Three planets of a gearbox's first stage drive the next stage's sun gear through this carrier, which passes on 7.78 N m at up to 2,500 rpm. Counting from its rear face, the planets are 7 mm wide and begin 0.2 mm behind, on hardened pins 4 mm thick and 11.8 mm long that end flush with them, spaced evenly on an 8.4 mm radius; a washer lies 5.1 mm ahead, and ring teeth with 27.2 mm between their tips surround it. The sun has 20 teeth of module 0.4, shifted by +0.3 and ground to 8.4 mm over its last 5 mm. There is no bearing, so the gears must centre the carrier, and the yearly number is 800.

Each pin takes 7,780/(3 × 8.4) = 309 N, and the middle of the planet that loads it is only 3.7 mm from the carrier. Bending is about 180 MPa, so the pins can overhang and one plain disc is enough.

The disc is 5 mm thick, which leaves 0.1 mm to the washer. The pins sit 4.6 mm deep in holes of 3.98 mm, a 0.02 mm press. The tilting load reaches about 150 MPa at the edge of a hole, which tempered 42CrMo4 bears without hardening. The holes can therefore be reamed after heat treatment and stay in place.

In the middle, a broach cuts the sun's own tooth form. It is 0.02 mm tight on the tips, so sun and disc run true together. Between this seat and each pin hole 2.2 mm of metal remain.

The outside is 26.5 mm. That leaves 0.35 mm to the ring's teeth all round, and the disc floats to where the gears centre it.

The model, in FreeCAD:

```python
"""Input carrier."""

import math
import FreeCAD as App
import Part
from FreeCAD import Vector

BREAK = 0.3
MODULE = 0.4  # one module for both stages, of a hob that the shop has
PRESSURE_ANGLE = 20
BACKLASH = 0.03
INPUT_GEARS = dict(orbit=8.4, angles=(0, 120, 240), pin=4)
OUTPUT_GEARS = dict(sun=20, sun_shift=0.3)
PRESS = 0.02
CARRIER_D = 26.5
DISC = 5
SUN_SEAT_D, DISC_BORE = 8.4, 7.7


def polar(radius, angle):
    return Vector(radius * math.cos(math.radians(angle)), radius * math.sin(math.radians(angle)), 0)


def gear_outline(teeth, shift, root_d, tip_d, thinned=BACKLASH):
    """Involute teeth, one of them on +X."""
    pitch, pressure = MODULE * teeth / 2, math.radians(PRESSURE_ANGLE)
    base = pitch * math.cos(pressure)
    involute = lambda r: math.tan(math.acos(base / r)) - math.acos(base / r)
    thickness = MODULE * (math.pi / 2 + 2 * shift * math.tan(pressure)) - thinned
    half = lambda r: math.degrees(thickness / (2 * pitch) + involute(pitch) - involute(r))
    root, tip, step = root_d / 2, tip_d / 2, 360 / teeth
    middle = (root + tip) / 2
    edges = []
    for k in range(teeth):
        angle = k * step
        rising = [polar(r, angle - half(r)) for r in (root, middle, tip)]
        falling = [polar(r, angle + half(r)) for r in (tip, middle, root)]
        next_foot = polar(root, angle + step - half(root))
        edges += [
            Part.Arc(*rising).toShape(),
            Part.Arc(rising[-1], polar(tip, angle), falling[0]).toShape(),
            Part.Arc(*falling).toShape(),
            Part.Arc(falling[-1], polar(root, angle + step / 2), next_foot).toShape(),
        ]
    return Part.Face(Part.Wire(edges))


def pin_places(gears):
    return [polar(gears["orbit"], angle) for angle in gears["angles"]]


def sun_seat():
    """The disc's broach; the sun is tight on the tips of its teeth."""
    return gear_outline(OUTPUT_GEARS["sun"], OUTPUT_GEARS["sun_shift"], DISC_BORE - 0.1, SUN_SEAT_D - PRESS)


carrier = Part.makeCylinder(CARRIER_D / 2, DISC).cut(Part.makeCylinder(DISC_BORE / 2, DISC))

# Both outside edges, and the front edge of the bore
rims = [
    e for e in carrier.Edges
    if isinstance(e.Curve, Part.Circle) and (e.Curve.Radius > DISC_BORE or e.CenterOfMass.z < DISC / 2)
]
carrier = carrier.makeChamfer(BREAK, rims)

carrier = carrier.cut(sun_seat().extrude(Vector(0, 0, DISC)))
for place in pin_places(INPUT_GEARS):
    carrier = carrier.cut(Part.makeCylinder((INPUT_GEARS["pin"] - PRESS) / 2, DISC, place))

result = carrier
Part.show(result)
```
